- Closes a servo motor's body, carries the rear bearing and supports the encoder. 100,000 a year.
- Datum: the body's rear face; distances run rearward.
- Body: register 23.4 H7, 2.2 mm deep. O-ring 33 x 1 mm in the joint.
- Bearing: 22 mm outside, 1.2 to 8.2 mm. 71 N radial, 84 N rearward.
- Bearing's clamp plate, 23.6 mm across: M2 screws on a 27.6 mm circle at 0°, 120°, 240°.
- Encoder: seat at 11.3 mm; M2 screws on a 29 mm circle at 30°, 150°, 270°; 2 mm dowels there at 170° and 300°.
- Cover: gasket face at 8 mm, M2.5 screws at the corners of 34 x 20 mm. Its screw bosses, 34.7 mm across inside, centre it on the bracket.
- Tie screws: M2.5, 48 mm circle, 135° and 315°, washers at 5.7 mm. They earth the flange, so the washers need bare metal.
- Earth stud: M2.5, 14.1 mm radius, 90°; its nut needs bare metal.
- Keep clear: 3 mm hex keys at 23 mm radius, 45° and 225°.
- Room: 45 mm square.

So many seats on several levels call for a casting: A380, die-cast with stock on its fits. It is turned from both sides, the second time held on the first side's spigot, so bearing seat and spigot stay in line. Then it is drilled, tapped and painted, with fits, seal faces and earth seats masked.

The plate is 8 mm thick, so the bearing stands 0.2 mm proud and its clamp plate presses on the ring alone. The seat is 21.99 mm, a light press, with a 1.5 mm shoulder in front. The spigot is 23.38 mm and 2 mm long, so it does not bottom.

Three arcs rise to 11.3 mm for the encoder. Gaps between them pass the clamp plate's ears and the earth nut. Ears 5.7 mm thick fill the two tie-screw corners; the other two stay open for the keys.

Pockets 3.8 mm deep core the front face. They stop short of the clamp plate's screw holes, which would otherwise break into them.

The model, in FreeCAD:

```python
"""Rear bracket.

z runs rearward from the motor's mounting face, so the body's rear face, the brief's datum, lies at z = 33.
y is up, and angles run anticlockwise from x, seen from the rear.
"""

import math
import FreeCAD as App
import Part
from FreeCAD import Vector

FRAME = 40
HALF = FRAME / 2
LEAD_IN = 0.3
SLIP = 0.02  # comes off spigots
PLAY = 0.2  # beside mouldings
M2 = 2
M2_PITCH = 0.4
M25 = 2.5
M25_CLEAR = 2.8
TIE_PCD, TIE_ANGLE = 48, 135
ORING_BORE, ORING_CORD = 33, 1
GROOVE_R, GROOVE_W, GROOVE_DEEP = (ORING_BORE + ORING_CORD) / 2, 1.5, 0.8
REAR_BEARING = (8, 22, 7, 12.5)
REAR_BEARING_AT = 34.2
REAR_SEAT_D = REAR_BEARING[1] - 0.01  # the middle of M6, a light press
BODY_END = 33
REGISTER_D = 23.4
EARTH_ANGLE = 90
EARTH_R = 14.1
EAR_END, BRACKET_END, BRACKET_DRAFT = 38.7, 41, 1
BARREL_R, BLOCK_HALF, BLOCK_TOP, BLOCK_CORNER, BLEND = 20.9, 13.2, 20.9, 1, 0.9
COVER_SCREWS, LOBE_R = (34, 20), 3
SHOULDER, SHOULDER_CORNER, FOOT_HALF = 14.2, 1.5, 12.5
EAR_INSET, EAR_CORNER = 0.2, 2.8
PRY_AT, PRY_W, PRY_H, PRY_DEEP = -6, 2.4, 0.5, 0.5  # notch on both sides of the seam, for lifting the cover
SPIGOT_H, BRACKET_HOLE = 2, 19
DECK_D, DECK_END, WELL_D, DECK_DRAFT, NUT_ROOM = 34.6, 44.3, 24.2, 4, 8.4
POCKET_R, POCKET_W, POCKET_DEEP, POCKET_FILLET, POCKET_ARCS = 14, 3, 3.8, 0.8, [(20, 70), (140, 220), (260, 340)]
RETAINER_PCD = 27.6
RETAINER_EAR_W = 5.6
BOARD_PCD = 29
BOARD_ANGLE = 30
M2_TAP = 4.4
M2_DRILL = 5.4
DOWEL_D = 2
DOWEL_SUNK = 3.2
DOWEL_DRILL = 4.5
DOWEL_ANGLES = (170, 300)


def polar(radius, angle):
    return radius * math.cos(math.radians(angle)), radius * math.sin(math.radians(angle))


def bolt_circle(pcd, count, first):
    return [polar(pcd / 2, first + 360 * k / count) for k in range(count)]


def corners(width, length):
    return [(sx * width / 2, sy * length / 2) for sx, sy in ((1, 1), (-1, -1), (-1, 1), (1, -1))]


TIE_HOLES = bolt_circle(TIE_PCD, 2, TIE_ANGLE)
RETAINER_HOLES = bolt_circle(RETAINER_PCD, 3, 0)
BOARD_HOLES = bolt_circle(BOARD_PCD, 3, BOARD_ANGLE)
DOWELS = [polar(BOARD_PCD / 2, angle) for angle in DOWEL_ANGLES]
EARTH_STUD = polar(EARTH_R, EARTH_ANGLE)
COVER_HOLES = corners(*COVER_SCREWS)


def rounds(d, start, end, at=((0, 0),)):
    """Round holes along z."""
    return [Part.makeCylinder(d / 2, end - start, Vector(x, y, start)) for x, y in at]


def turned(profile):
    """A solid of revolution about z, from (radius, z) corners."""
    points = [Vector(r, 0, z) for r, z in profile]
    face = Part.Face(Part.makePolygon(points + points[:1]))
    return face.revolve(Vector(0, 0, 0), Vector(0, 0, 1), 360)


def rise(length, angle):
    return length * math.tan(math.radians(angle))


def drill_point(d):
    return rise(d / 2, 20)


def blind_hole(d, core, sized, depth):
    """A tapped or reamed hole below z = 0, ending in the drill's point."""
    return turned([(0, 0), (d / 2, 0), (d / 2, -sized), (core / 2, -sized), (core / 2, -depth), (0, -depth - drill_point(core))])


def oring_groove(start):
    outer = Part.makeCylinder(GROOVE_R + GROOVE_W / 2, GROOVE_DEEP, Vector(0, 0, start))
    return outer.cut(Part.makeCylinder(GROOVE_R - GROOVE_W / 2, GROOVE_DEEP, Vector(0, 0, start)))


def arc_wire(arcs, z):
    """A closed wire of arcs (x, y, radius, start angle, end angle) joined by lines; radius 0 is a sharp corner."""
    runs = []
    for x, y, radius, start, end in arcs:
        spokes = [polar(radius, angle) for angle in (start, (start + end) / 2, end)]
        runs.append([Vector(x + dx, y + dy, z) for dx, dy in spokes])
    edges = []
    for arc, run, following in zip(arcs, runs, runs[1:] + runs[:1]):
        if arc[2] > 0:
            edges.append(Part.Arc(*run).toShape())
        if run[2].distanceToPoint(following[0]) > 1e-6:
            edges.append(Part.LineSegment(run[2], following[0]).toShape())
    return Part.Wire(edges)


def tapered(outline, start, end, draft, *sizes):
    """A drafted solid; the outline function takes the inset first."""
    lower = arc_wire(outline(0, *sizes), start)
    upper = arc_wire(outline(rise(end - start, draft), *sizes), end)
    return Part.makeLoft([lower, upper], True, True)


def half_turn(arcs):
    return [(-x, -y, radius, start + 180, end + 180) for x, y, radius, start, end in arcs]


def outline_half(inset, block_half, block_top):
    """From the right flat over the shoulder, the block and the screw lobe to the left flat."""
    barrel, blend = BARREL_R - inset, BLEND + inset
    reach = BARREL_R + BLEND  # to the centres of the inside corners
    lobe_x, lobe_y = -COVER_SCREWS[0] / 2, COVER_SCREWS[1] / 2
    lobe_at = math.hypot(lobe_x, lobe_y)

    at_shoulder = math.degrees(math.asin((SHOULDER + BLEND) / reach))
    at_block = math.degrees(math.acos((block_half + BLEND) / reach))
    above_lobe = 180 - math.degrees(math.asin((lobe_y + LOBE_R + BLEND) / reach))
    below_lobe = math.degrees(math.atan2(lobe_y, lobe_x) + math.acos(
        (reach ** 2 + lobe_at ** 2 - (LOBE_R + BLEND) ** 2) / (2 * reach * lobe_at)))
    at_flat = 180 - math.degrees(math.acos((HALF - inset) / barrel))
    x, y = polar(reach, below_lobe)
    lobe_end = math.degrees(math.atan2(y - lobe_y, x - lobe_x)) % 360

    return [
        (HALF - SHOULDER_CORNER, SHOULDER - SHOULDER_CORNER, SHOULDER_CORNER - inset, 0, 90),
        (*polar(reach, at_shoulder), blend, 270, at_shoulder + 180),
        (0, 0, barrel, at_shoulder, at_block),
        (*polar(reach, at_block), blend, at_block + 180, 180),
        (block_half - BLOCK_CORNER, block_top - BLOCK_CORNER, BLOCK_CORNER - inset, 0, 90),
        (BLOCK_CORNER - block_half, block_top - BLOCK_CORNER, BLOCK_CORNER - inset, 90, 180),
        (*polar(reach, 180 - at_block), blend, 0, -at_block),
        (0, 0, barrel, 180 - at_block, above_lobe),
        (*polar(reach, above_lobe), blend, above_lobe + 180, 270),
        (lobe_x, lobe_y, LOBE_R - inset, 90, lobe_end),
        (x, y, blend, lobe_end - 180, below_lobe - 180),
        (0, 0, barrel, below_lobe, at_flat),
    ]


def rear_outline(inset):
    """A barrel with a block above and below, a screw lobe next to each tie screw, and a shoulder beside each mounting screw."""
    return outline_half(inset, BLOCK_HALF, BLOCK_TOP) + half_turn(outline_half(inset, FOOT_HALF, HALF))


def corner_plate(inset, way, side, high, radius):
    """Fills the corner at a tie screw; its inner sides lie within the body."""
    low = COVER_SCREWS[1] / 2
    plate = [
        (radius - side, high - radius, radius - inset, 90, 180),
        (inset - side, low, 0, 0, 0),
        (0, low, 0, 0, 0),
        (0, high - inset, 0, 0, 0),
    ]
    return plate if way > 0 else half_turn(plate)


def pocket_outline(inset, start, end):
    half = POCKET_W / 2 - inset
    return [
        (0, 0, POCKET_R + half, start, end),
        (*polar(POCKET_R, end), half, end, end + 180),
        (0, 0, POCKET_R - half, end, start),
        (*polar(POCKET_R, start), half, start + 180, start + 360),
    ]


def pocket(start, end):
    top = BODY_END + POCKET_DEEP
    core = tapered(pocket_outline, BODY_END, top, DECK_DRAFT, start, end)
    return core.makeFillet(POCKET_FILLET, [e for e in core.Edges if abs(e.CenterOfMass.z - top) < 0.01])


def deck_gap(low, high, angle):
    """A gap across the deck, widening upwards, between two offsets from the ray at the angle."""
    spread = rise(DECK_END - BRACKET_END, DECK_DRAFT)
    points = [
        Vector(HALF / 2, low, BRACKET_END),
        Vector(HALF / 2, high, BRACKET_END),
        Vector(HALF / 2, high + spread, DECK_END),
        Vector(HALF / 2, low - spread, DECK_END),
    ]
    gap = Part.Face(Part.makePolygon(points + points[:1])).extrude(Vector(HALF / 2, 0, 0))
    return gap.rotated(Vector(0, 0, 0), Vector(0, 0, 1), angle)


def deck():
    height = DECK_END - BRACKET_END
    inset = rise(height, DECK_DRAFT)
    base = Vector(0, 0, BRACKET_END)
    ear = RETAINER_EAR_W / 2 + 2 * PLAY
    ring = Part.makeCone(DECK_D / 2, DECK_D / 2 - inset, height, base)
    ring = ring.cut(Part.makeCone(WELL_D / 2, WELL_D / 2 + inset, height, base))
    for angle in (0, 120, 240):
        ring = ring.cut(deck_gap(-ear, ear, angle))
    return ring.cut(deck_gap(-NUT_ROOM / 2, HALF / 2 - NUT_ROOM / 2, EARTH_ANGLE))  # runs on into the next ear's gap


def pry_notch(face):
    return Part.makeBox(2 * PRY_DEEP, PRY_W, 2 * PRY_H, Vector(-HALF - PRY_DEEP, PRY_AT - PRY_W / 2, face - PRY_H))


def bracket_casting():
    """The cored plate with its ears, and three arcs that carry the encoder and centre the cover."""
    casting = tapered(rear_outline, BODY_END, BRACKET_END, BRACKET_DRAFT)
    side = HALF - EAR_INSET
    for way, high in ((1, HALF), (-1, side)):
        casting = casting.fuse(tapered(corner_plate, BODY_END, EAR_END, BRACKET_DRAFT, way, side, high, EAR_CORNER))
    casting = casting.fuse(deck()).removeSplitter()
    for start, end in POCKET_ARCS:
        casting = casting.cut(pocket(start, end))
    return casting.cut(pry_notch(BRACKET_END))


def placed(hole, at, z):
    return [hole.translated(Vector(x, y, z)) for x, y in at]


spigot, seat, front = (REGISTER_D - SLIP) / 2, REAR_SEAT_D / 2, BODY_END - SPIGOT_H
dowel_hole = blind_hole(DOWEL_D, DOWEL_D - PLAY, DOWEL_SUNK, DOWEL_DRILL)
screw_hole = blind_hole(M2, M2 - M2_PITCH, M2_TAP, M2_DRILL)

bracket = bracket_casting()
bracket = bracket.fuse(turned([(0, front), (spigot - LEAD_IN, front), (spigot, front + LEAD_IN), (spigot, BODY_END), (0, BODY_END)]))
bracket = bracket.cut(turned([(0, front), (BRACKET_HOLE / 2, front), (BRACKET_HOLE / 2, REAR_BEARING_AT), (seat, REAR_BEARING_AT),
                              (seat, BRACKET_END - LEAD_IN), (seat + LEAD_IN, BRACKET_END), (0, BRACKET_END)]))
bracket = bracket.cut(oring_groove(BODY_END))

holes = rounds(M25_CLEAR, BODY_END, BRACKET_END, [*TIE_HOLES, EARTH_STUD])
holes += rounds(M25, BODY_END, BRACKET_END, COVER_HOLES)
holes += placed(screw_hole, RETAINER_HOLES, BRACKET_END)
holes += placed(screw_hole, BOARD_HOLES, DECK_END)
holes += placed(dowel_hole, DOWELS, DECK_END)
for hole in holes:
    bracket = bracket.cut(hole)

result = bracket.removeSplitter()
Part.show(result)
```
